An angle sensor reads a servo's output shaft through a small magnet at the shaft's lower end. This part carries the magnet.

The shaft is hardened steel, with a bore in its end face, Ø8 for the first 5 mm and Ø7.8 beyond, with a 0.3 mm chamfer at its mouth; a bearing's 12 mm inner ring is flush with that face. The sensor's board lies 9 mm below the face, square to the axis, and the magnet has to stand 3 mm off the board. The magnet is a disc of Ø6 x 2.5, magnetised across its diameter. Steel close behind it would draw off its field.

The part turns 90° to each side with the shaft and carries no load but the magnet. It lives in a sealed housing that gets warm, with some grease about. 500 a year.

The field must reach the sensor and not the shaft, so the material has to be non-magnetic; brass C360 is that, and it turns easily to the close fits that keep the magnet on the axis.

From 9 mm of distance less 3 mm of gap, the head is 6 mm long. The magnet sits flush in a 2.5 mm deep pocket, which puts 3.5 mm of brass between it and the steel. The pocket is Ø6.05 and the head Ø9, small enough to stay off the bearing's ring.

A stem of Ø7.96, 4 mm long, goes into the shaft's bore. The 0.04 mm of play is room for adhesive, and the last of the 5 mm stays free, so the head seats on the end face, on a ring 0.2 mm wide between the chamfer's Ø8.6 and its own Ø9. That is enough for a part without load. Pocket and head are turned first, then the stem.

CAD program (CadQuery, mm):

```python
"""Magnet holder. Keeps the magnet off the steel shaft and on its axis.
z = 0 is the head's lower face, where the magnet sits flush; the shaft's end face lies at z = 6."""

import cadquery as cq

lead_in = 0.3
shaft_bore_d = 8
magnet_d, magnet_h = 6, 2.5
holder_d, holder_l, holder_stem_l, bond_gap = 9, 6, 4, 0.04

stem_d = shaft_bore_d - bond_gap
magnet_pocket_d = magnet_d + 0.05

result = (
    cq.Workplane("XY")
    .circle(holder_d / 2)
    .extrude(holder_l)
    .faces(">Z")
    .workplane()
    .circle(stem_d / 2)
    .extrude(holder_stem_l)
    .faces(">Z")
    .edges()
    .chamfer(lead_in)
    .faces("<Z")
    .workplane()
    .hole(magnet_pocket_d, magnet_h)
    .faces("<Z")
    .edges(cq.selectors.RadiusNthSelector(0))
    .chamfer(lead_in)
)
```
